- Upper cover of an AGV's nose. It carries the stop button and two antennas.
- Datum: X from the vehicle's middle, Y from its centre line, Z from the floor.
- Lower edge at Z 258 on a band with corners at (2080, ±510) and (2190, ±420). Rear edge at X 1933.
- It rests on two rails, tops at Z 423, with M6 screws at (1943, ±418).
- The front leans back to X 2095 at Z 425, the sides lean in to Y ±455.
- 22 mm panel devices on the front: antennas at Y ±205, Z 376; stop button at Y 0, Z 388.
- A camera behind the front needs an opening 260 mm wide up to Z 345.
- On the +Y side the 44 mm neck of a hexagon comes out at X 1975, Z 326, through 70 mm or more. The hexagon stands outside the cover, at Y 523 to 547, and the spanner turns it there.
- Fingers and tools must reach in from above; that hatch has M4 screws at X 1964 and 2026, Y ±132 and ±396.
- 200 a year.

Six faces meet here, and a pressing tool would not pay at 200 a year. All five slopes touch the top face, so I fold them down from it: front, two corner cheeks and two sides, in one 2 mm DC01 blank.

That leaves four corner seams, each with a 0.1 mm gap for the weld. The bends stop 2 mm short of the corners, so the sheet doesn't tear there.

Openings are cut flat: 22.3 mm for the panel devices, the camera's opening down to the lower edge, and a 72 mm wide window for the hexagon's neck. The hatch opening is 46 x 760 mm. Round it, eight 5.4 mm holes take pressed-in M4 nuts, as 2 mm sheet is too thin for threads.

The model, in CadQuery:

```python
"""Nose hood."""

import math
import cadquery as cq

SHEET = 2
SEAM = 0.1  # root gap of a welded corner
CLEAR = {3: 3.4, 4: 4.5, 5: 5.5, 6: 6.6, 8: 9, 10: 11, 12: 13.5, 16: 17.5, 24: 26}  # ISO 273, medium
BUTTON_HOLE = 22.3
CLINCH = {4: 5.4, 5: 6.4, 6: 8.7, 8: 10.5}
NOSE_X, NOSE_TOP_X, NOSE_Y, NOSE_CORNER_X, NOSE_TOP_CORNER_X = 2190, 2095, 420, 2080, 2046
SIDE_Y, TOP_Y, CREASE_Z, TOP_Z = 510, 455, 258, 425
SEAM_X = 1933
EYE_Y = 418
NOSE_SCREWS = [(1943, -EYE_Y), (1943, EYE_Y)]
NOSE_HATCH_X, NOSE_HATCH_Y, NOSE_HATCH_SCREWS = (1954, 2036), 406, [(x, y) for x in (1964, 2026) for y in (-396, -132, 132, 396)]
NOSE_DOME_Y, NOSE_DOME_Z, NOSE_STOP_Z = 205, 376, 388
CAMERA_W = 260
CAMERA_Z = (285, 345)
RELEASE_X = 1975
RELEASE_Z = 326
RELEASE_W = 72
SIDE_LEAN = math.atan2(SIDE_Y - TOP_Y, TOP_Z - CREASE_Z)
NOSE_LEAN = math.atan2(NOSE_X - NOSE_TOP_X, TOP_Z - CREASE_Z)


def holes(diameter, points, on, depth):
    """Holes square to a plane, to a depth."""
    return cq.Workplane(on).pushPoints(points).circle(diameter / 2).extrude(-depth)


def span(x0, x1, y0, y1, radius):
    """A rounded rectangle between its limits."""
    return cq.Sketch().push([((x0 + x1) / 2, (y0 + y1) / 2)]).rect(abs(x1 - x0), abs(y1 - y0)).reset().vertices().fillet(radius)


def opening(on, sketch):
    return cq.Workplane(on).placeSketch(sketch).extrude(4, both=True)


def wall(point, normal):
    """A plane that looks outward."""
    return cq.Plane(origin=point, normal=normal)


def shifted(plane, distance):
    """A plane moved along its normal."""
    return cq.Plane(plane.origin + plane.zDir * distance, plane.xDir, plane.zDir)


def clipped(ring, plane):
    """The part of a polygon behind a plane."""
    heights, kept = [(p - plane.origin).dot(plane.zDir) for p in ring], []
    for a, b, ha, hb in zip(ring, ring[1:] + ring[:1], heights, heights[1:] + heights[:1]):
        if ha <= 1e-7:
            kept.append(a)
        if min(ha, hb) < -1e-7 and max(ha, hb) > 1e-7:
            kept.append(a + (b - a) * (ha / (ha - hb)))
    return kept


def folded(walls, bends, limits, t=SHEET, relief=0):
    """Base face and flanges of a convex sheet box. walls: its outer planes by name; bends: the pairs that
    hang together, with an inside radius of t; the other corners are open for a weld. limits: planes at which the sheet ends.
    relief: how far a bend stops short of a corner."""
    names, rings, solids = list(dict.fromkeys(name for pair in bends for name in pair)), {}, []
    for name in names:
        inner = shifted(walls[name], -t)
        ring = [inner.toWorldCoords((9000 * u, 9000 * v)) for u, v in ((-1, -1), (1, -1), (1, 1), (-1, 1))]
        for other in walls:
            if other == name:
                continue
            angle = inner.zDir.getAngle(walls[other].zDir)
            setback = t * math.tan(angle / 2) if (name, other) in bends or (other, name) in bends else SEAM / 2
            ring = clipped(ring, shifted(walls[other], -t - setback * math.sin(angle)))
        for limit in limits:
            ring = clipped(ring, shifted(limit, -max(0, t * inner.zDir.dot(limit.zDir))))
        rings[name] = ring
        face = cq.Face.makeFromWires(cq.Wire.makePolygon(ring, close=True))
        solids.append(cq.Solid.extrudeLinear(face, inner.zDir * t))
    for a, b in bends:
        out, toward_b = walls[a].zDir, walls[b].zDir
        way = out.cross(toward_b).normalized()
        edges = []
        for ring, toward in ((rings[a], toward_b), (rings[b], out)):
            reach = max(p.dot(toward) for p in ring)
            edges.append(sorted((p for p in ring if p.dot(toward) > reach - 1e-5), key=way.dot))
        start, end = max(way.dot(edge[0]) for edge in edges), min(way.dot(edge[-1]) for edge in edges)
        p, q = [edges[0][0] + way * (s - way.dot(edges[0][0])) for s in (start, end)]
        in_corner = lambda point: all((limit.origin - point).dot(limit.zDir) > t for limit in limits)
        p, q = p + way * (relief * in_corner(p)), q - way * (relief * in_corner(q))
        face = cq.Face.makeFromWires(cq.Wire.makePolygon([p, q, q + out * t, p + out * t], close=True))
        pivot = p - out * t
        solids.append(cq.Solid.revolve(face, math.degrees(out.getAngle(toward_b)), pivot, pivot + way))
    return cq.Workplane(obj=solids[0].fuse(*solids[1:]).clean())


def level(z):
    return cq.Plane((0, 0, z), (1, 0, 0), (0, 0, 1))


LEAN = cq.Plane((0, -SIDE_Y, CREASE_Z), (1, 0, 0), (0, -math.cos(SIDE_LEAN), math.sin(SIDE_LEAN)))
FAR_LEAN = cq.Plane((0, SIDE_Y, CREASE_Z), (-1, 0, 0), (0, math.cos(SIDE_LEAN), math.sin(SIDE_LEAN)))
BROW = cq.Plane((NOSE_X, 0, CREASE_Z), (0, 1, 0), (math.cos(NOSE_LEAN), 0, math.sin(NOSE_LEAN)))


def up_side(z):
    """How far up the leaning side a height lies."""
    return (z - CREASE_Z) / math.cos(SIDE_LEAN)


def up_brow(z):
    return (z - CREASE_Z) / math.cos(NOSE_LEAN)


top_corner = cq.Vector(NOSE_TOP_CORNER_X, TOP_Y, TOP_Z)
a, b = cq.Vector(NOSE_CORNER_X, SIDE_Y, CREASE_Z), cq.Vector(NOSE_X, NOSE_Y, CREASE_Z)
n = (top_corner - a).cross(b - a)
walls = {"top": level(TOP_Z), "brow": BROW, "right": LEAN, "left": FAR_LEAN, "left cheek": wall(a, n), "right cheek": wall((a.x, -a.y, a.z), (n.x, -n.y, n.z))}

hood = folded(
    walls,
    [("top", name) for name in ("left cheek", "right cheek", "brow", "left", "right")],
    [wall((SEAM_X, 0, 0), (-1, 0, 0)), wall((0, 0, CREASE_Z), (0, 0, -1))],
    relief=SHEET,
)
hood = (
    hood.cut(holes(CLEAR[6], NOSE_SCREWS, level(TOP_Z), 4))
    .cut(holes(CLINCH[4], NOSE_HATCH_SCREWS, level(TOP_Z), 4))
    .cut(holes(BUTTON_HOLE, [(-NOSE_DOME_Y, up_brow(NOSE_DOME_Z)), (NOSE_DOME_Y, up_brow(NOSE_DOME_Z)), (0, up_brow(NOSE_STOP_Z))], BROW, 4))
    .cut(opening(BROW, span(-CAMERA_W / 2, CAMERA_W / 2, -10, up_brow(CAMERA_Z[1]), 2)))
    .cut(opening(level(TOP_Z), span(NOSE_HATCH_X[0] + 18, NOSE_HATCH_X[1] - 18, 26 - NOSE_HATCH_Y, NOSE_HATCH_Y - 26, 8)))
    .cut(opening(FAR_LEAN, span(-RELEASE_X - RELEASE_W / 2, -RELEASE_X + RELEASE_W / 2, up_side(RELEASE_Z - RELEASE_W / 2), up_side(RELEASE_Z + RELEASE_W / 2), 2)))
)

result = hood
```
